The lifting frame of a robot swings on a 19.9 mm shaft, whose ends lie flush with the outer faces of two side plates. One part at each end, 80 a year in all, must stop the shaft from creeping out or turning in the plates. Its shaft hole in the plate is 20.2 mm. From the shaft's centre, an M8 thread is in the shaft's end itself, and another M8 fixing point in the plate lies 9 mm forward and 33 mm up. The plate's edges are 35 mm behind and 58 mm above. Bush friction can push the shaft endwise with about 3 kN. The place is outdoors and often under water.

A flat plate with two screws does the job. The screw in the shaft's end clamps the plate to it, and the second one stops the plate from turning.

When the shaft creeps one way, the keeper at the far end is drawn against its side plate and holds it. So the part must bear all round the 20.2 mm hole: its big end has a radius of 20 mm, which overlaps the hole by nearly 10 mm. The small end has a radius of 11 mm round its screw, and straight tangents join the two, inside the plate's edges.

Between the screw's 14 mm head and the hole's edge there are only 3 mm of lever, so 4 mm of 316 bends at roughly 80 MPa under 3 kN. It is laser cut with two 9 mm holes and works either way round.

The model, in FreeCAD:

```python
"""Keeper."""

import math

import FreeCAD as App
import Part
from FreeCAD import Vector

CLEAR = {3: 3.4, 4: 4.5, 5: 5.5, 6: 6.6, 8: 9, 10: 11, 12: 13.5, 16: 17.5}


def polar(radius, angle, centre=(0, 0)):
    a = math.radians(angle)
    return Vector(centre[0] + radius * math.cos(a), centre[1] + radius * math.sin(a), 0)


KEEPER = (-9, 33)
KEEPER_T = 4


def heading(a, b):
    return math.degrees(math.atan2(b[1] - a[1], b[0] - a[0]))


def hull(*circles):
    """The outline that a string takes round circles (x, y, radius), listed anticlockwise."""
    pairs = list(zip(circles, circles[1:] + circles[:1]))
    normals = [heading(a, b) - math.degrees(math.acos((a[2] - b[2]) / math.dist(a[:2], b[:2]))) for a, b in pairs]
    edges = []
    for (a, b), normal, following in zip(pairs, normals, normals[1:] + normals[:1]):
        start, end = polar(a[2], normal, a), polar(b[2], normal, b)
        edges.append(Part.LineSegment(start, end).toShape())
        if b[2]:
            middle = normal + (following - normal) % 360 / 2
            edges.append(Part.Arc(end, polar(b[2], middle, b), polar(b[2], following, b)).toShape())
    return Part.Face(Part.Wire(edges))


def holes(diameter, places, depth):
    return [Part.makeCylinder(diameter / 2, depth, Vector(x, y, 0)) for x, y in places]


part = hull((0, 0, 20), (*KEEPER, 11)).extrude(Vector(0, 0, KEEPER_T))
part = part.cut(holes(CLEAR[8], [(0, 0), KEEPER], KEEPER_T))

result = part
Part.show(result)
```
